- Stiffens a jib's welded box link just ahead of its shoulder spindle, where the link bends most: 5 kNm, underside in compression.
- Inside of the box: 134 mm wide, from 3 to 207 mm above the underside, corner radius 6 mm, sheet 3 mm.
- Position: 60 mm ahead of the spindle's axis. The spindle is up to 90 mm in diameter.
- The box is made of two channels, left and right. The right one goes on last, and its inside can then no longer be reached for welding.
- An 8 mm cable passes 47 mm right of centre, 96 mm above the underside.
- Painted outside, dry inside.
- One per machine, 200 a year.

The closing channel decides how this part is held. I weld the rib into the left channel while that is open, and screw the right channel to it from outside.

That sets the thickness. An M6 thread in the edge of a 10 mm plate keeps 2 mm of metal on each side; a thinner plate would leave too little. The two holes are 18 mm deep, at 55 and 188 mm above the underside.

The window for the cable is 112 × 100 mm and leaves only 11 mm at each side, so the threads sit above and below it in full metal. I put it high: 68 mm of solid plate stays at the bottom, behind the compressed sheet. The outline fills the box, with 7 mm corners that clear its bends. It is laser-cut from S355 like the sheet around it.

CAD program (build123d, mm):

```python
"""Rib. Stiffens the box ahead of the spindle. It is welded into the left half; the right half, which closes the box, is screwed to it.
Built lying flat: x runs from the box's middle to its left, y up from its underside, z ahead from the rib's rear face, 55 mm ahead of the spindle's axis."""

from build123d import *

TAP_DEPTH = {3: 8, 4: 14, 5: 13, 6: 18, 8: 19, 10: 26}  # blind tapped holes, to the end of the full diameter
INNER_WIDTH, INNER_DEPTH, INNER_SHEET, INNER_BEND_R = 140, 210, 3, 6
RIB_THICK = 10
RIB_SCREWS = (55, 188)
RIB_WINDOW = (112, 100)


def inner_section():
    """What fits inside the box."""
    with BuildSketch() as section:
        with Locations((0, INNER_DEPTH / 2)):
            RectangleRounded(INNER_WIDTH - 2 * INNER_SHEET, INNER_DEPTH - 2 * INNER_SHEET, INNER_BEND_R + 1)
    return section.sketch


with BuildPart() as rib:
    with BuildSketch():
        add(inner_section())
        with Locations((0, sum(RIB_SCREWS) / 2)):
            RectangleRounded(*RIB_WINDOW, 15, mode=Mode.SUBTRACT)
    extrude(amount=RIB_THICK)
    with Locations(*[Pos(INNER_SHEET - INNER_WIDTH / 2, z, RIB_THICK / 2) * Rot(0, -90, 0) for z in RIB_SCREWS]):
        Hole(6 / 2, TAP_DEPTH[6])

result = rib.part
```
